A small motor drives the first wheel of a servo's gear train through this pinion, at up to 24,000 rpm and 11 mN m at stall. It presses on a knurled shaft, 1.52 mm over the crests, and meshes at 8.4 mm centres with a wheel of 46 teeth, module 0.3, 20 degrees, profile shift -0.4, whose face spans 0.65 to 1.55 mm above the pinion's foot. The room is 4.3 mm across and 2.1 high, and the pinion enters the standing wheel endways and out of sight; 50,000 a year, greased for life.

Ten teeth keep the pinion small. A profile shift of +0.4 matches the wheel and all but removes the undercut. The tips are then 3.84 mm across, 0.23 mm a side inside the room.

The tooth force is 11 / 1.5 = 7.3 N. Over 0.9 mm of face, the root sees about 90 MPa, so free-cutting brass is enough; it is turned, reamed and hobbed from bar.

The 1.5 mm bore is 0.02 mm tighter than the knurl, and 0.5 mm of metal remains under the teeth. A lead-in at the foot starts it on the shaft.

The pinion is 1.9 mm long. Its last 0.3 mm is tapered nearly to the root, which eases it in. But the taper is round and doesn't point the teeth: at the end they are still 0.1 mm high and 0.5 mm wide, and overlap the wheel's tips by 0.025 mm, so a tooth can land on a tooth. The motor must be pushed in lightly while the wheel is turned, by up to one tooth or 8 degrees, until the pinion drops in. Full teeth reach 1.6 mm, just past the wheel's face.

The part in CadQuery (millimetres):

```python
"""Motor pinion."""

import cadquery as cq
from math import acos, cos, degrees, pi, radians, sin, tan

LEAD_IN = 0.3
MOUTH_ANGLE = 30  # of the lead-ins to machined bores and recesses
MOTOR_PINION = (0.3, 10, 0.4)  # module, teeth, shift
PRESSURE_ANGLE, BACKLASH, TOOTH_CHAMFER = 20, 0.015, 0.1  # backlash of each gear
MOTOR_PINION_H = 1.9
MESH_LEAD = 0.3
MOTOR_SHAFT_D = 1.5


def slope(angle):
    return tan(radians(angle))


def mouth(d, depth=LEAD_IN):
    """The diameter at which the lead-in to a machined bore begins."""
    return d + 2 * depth * slope(MOUTH_ANGLE)


def polar(r, angle):
    return r * cos(angle), r * sin(angle)


def turned(profile):
    """The solid that an outline of (diameter, z) points sweeps about the z axis."""
    return (
        cq.Workplane("XZ")
        .polyline([(d / 2, z) for d, z in profile])
        .close()
        .revolve(360, (0, 0), (0, 1))
    )


def tip_d(gear):
    module, teeth, shift = gear
    return module * (teeth + 2 + 2 * shift)


def root_d(gear):
    module, teeth, shift = gear
    return module * (teeth - 2.5 + 2 * shift)


def tooth_gaps(gear, z0, z1):
    """The gaps between involute teeth, from z0 to z1; one tooth lies on +x."""
    module, teeth, shift = gear
    angle, pitch = radians(PRESSURE_ANGLE), pi / teeth
    base, root, tip = module * teeth / 2 * cos(angle), root_d(gear) / 2, tip_d(gear) / 2 + 0.01
    involute = lambda a: tan(a) - a
    half_tooth = lambda r: (pi / 2 + 2 * shift * tan(angle) - BACKLASH / module) / teeth + involute(angle) - involute(acos(min(1, base / r)))
    start = max(base, root)
    flank = [polar(r, pitch - half_tooth(r)) for r in (start + (tip - start) * k / 4 for k in range(5))]
    foot = polar(root, pitch - half_tooth(start))
    opposite = [(x, -y) for x, y in reversed(flank)]

    gap = cq.Workplane("XY", origin=(0, 0, z0)).moveTo(*foot)
    if base > root:
        gap = gap.lineTo(*flank[0])
    gap = (
        gap.spline(flank[1:], includeCurrent=True)
        .lineTo(tip + module, 0)
        .lineTo(*opposite[0])
        .spline(opposite[1:], includeCurrent=True)
    )
    if base > root:
        gap = gap.lineTo(foot[0], -foot[1])
    gap = gap.threePointArc((root, 0), foot).close().extrude(z1 - z0).val()
    return (
        cq.Workplane("XY")
        .polarArray(0, degrees(pitch), 360, teeth)
        .eachpoint(lambda loc: gap.moved(loc))
    )


def toothed(profile, gear, z0, z1):
    """A turned blank with teeth cut from z0 to z1."""
    return turned(profile).cut(tooth_gaps(gear, z0, z1))


def motor_pinion_profile():
    tip = tip_d(MOTOR_PINION)
    return [(tip, 0), (tip, MOTOR_PINION_H - MESH_LEAD), (root_d(MOTOR_PINION) + 2 * TOOTH_CHAMFER, MOTOR_PINION_H)]


bore = [(MOTOR_SHAFT_D, MOTOR_PINION_H), (MOTOR_SHAFT_D, LEAD_IN), (mouth(MOTOR_SHAFT_D), 0)]

result = toothed([*motor_pinion_profile(), *bore], MOTOR_PINION, 0, MOTOR_PINION_H)
```
